Four of these close the wire channels and hide the pivots on each toy robot's legs, so 200,000 are made a year. Measured from the pivot axis at the leg's outer face, the recess is 11.9 mm wide with a round lower end of 6.2 mm radius, runs up to 30 mm and on as a notch 4.8 mm wide to 31.5 mm, where it is open at the top, and has support pads 1.2 mm deep; a window 4.3 mm wide opens in the lower rim from 1.1 to 2.6 mm deep, and behind the notch two catches face each other 4.7 mm apart, with their far sides 7.4 mm deep and free room behind them to 9.4 mm. The panel carries no joint load, but it must stay on when fingers pick at it and go on without tools.

With no load to carry, the panel can be a thin cover that snaps in, and moulded ABS gives both the show face and the spring arms.

It is 1.2 mm thick to lie flush on the pads, and 11.7 mm wide for 0.1 mm of play each side. A toe 4 mm wide and 1.1 mm thick goes into the lower window first. The panel then swings up, and two arms behind the tab snap past the catches.

Each arm is 1.2 mm thick and bends about 0.55 mm over 6.2 mm. That strains it 3 × 1.2 × 0.55 / (2 × 6.2²) = 2.6%, which is high for ABS, so the snap needs a test and should rarely be opened. The barbs are square, so picking at the face doesn't cam them out.

A dome 0.8 mm high marks the pivot. One symmetrical shape fits all four places, so one mould serves the year's 200,000.

The model, in CadQuery:

```python
"""Strap panel."""

import math
import cadquery as cq

DRAFT = 0.6  # degrees, on ribs, bosses and hidden faces
ANKLE_Z = 13
FORK_TOP = 44.5
PANEL_W, PANEL_TOP, PANEL_T, TAB_W = 11.7, 42.9, 1.2, 4.6
PANEL_R = 6.1
DOME_R, DOME_H = 5, 0.8
TOE_W, TOE_R, TOE_T, TOE_ROOT = 4, 7, 1.1, 5
CLIP_T, CLIP_H, CLIP_BARB, CLIP_CATCH, CLIP_NOSE, CLIP_TOP = 1.2, 1.4, 0.6, 7.4, 1.7, 44.3


def panel_plate():
    """A strap panel about the ankle axis: a strip with a round end and a tab."""
    strip, tab = PANEL_TOP - ANKLE_Z, FORK_TOP - ANKLE_Z
    return (
        cq.Workplane("XY")
        .circle(PANEL_R)
        .extrude(-PANEL_T)
        .moveTo(0, strip / 2)
        .rect(PANEL_W, strip)
        .extrude(-PANEL_T)
        .moveTo(0, tab / 2)
        .rect(TAB_W, tab)
        .extrude(-PANEL_T)
    )


def panel_clips():
    """Two arms behind the tab. Their square barbs don't cam out; a tweezer pinches them free once the leg is off"""
    out, top, catch, tip = TAB_W / 2, CLIP_TOP - ANKLE_Z, -CLIP_CATCH, -CLIP_CATCH - CLIP_NOSE
    draft = (
        cq.Workplane("XY", origin=(0, top - CLIP_H / 2, -PANEL_T))
        .rect(2 * TAB_W, CLIP_H)
        .extrude(tip, taper=DRAFT)
    )
    return (
        cq.Workplane("XZ", origin=(0, top, 0))
        .polyline([(out - CLIP_T, -PANEL_T), (out - CLIP_T + 0.07, catch), (out - 0.7, tip), (out - 0.1, tip),
                   (out + CLIP_BARB, catch - 0.5), (out + CLIP_BARB, catch), (out, catch), (out, -PANEL_T)])
        .close()
        .extrude(CLIP_H)
        .intersect(draft)
        .mirror("YZ", union=True)
    )


def make_strap_panel():
    """Its show face lies at z = 0. Its toe hooks into the lower window, then its clips snap in behind the catches."""
    sphere_r = (DOME_R**2 + DOME_H**2) / (2 * DOME_H)
    half = math.atan(DOME_H / DOME_R)  # half the angle of the dome's arc
    dome = (
        cq.Workplane("XZ")
        .lineTo(DOME_R, 0)
        .threePointArc((sphere_r * math.sin(half), DOME_H - sphere_r * (1 - math.cos(half))), (0, DOME_H))
        .close()
        .revolve(360, (0, 0), (0, 1))
    )
    toe_y = -math.sqrt(TOE_R**2 - (TOE_W / 2) ** 2)
    toe = (
        cq.Workplane("XY", origin=(0, 0, -PANEL_T))
        .moveTo(-TOE_W / 2, -TOE_ROOT)
        .lineTo(-TOE_W / 2, toe_y)
        .threePointArc((0, -TOE_R), (TOE_W / 2, toe_y))
        .lineTo(TOE_W / 2, -TOE_ROOT)
        .close()
        .extrude(-TOE_T)
    )
    return panel_plate().union(dome).union(toe).union(panel_clips())


result = make_strap_panel()
```
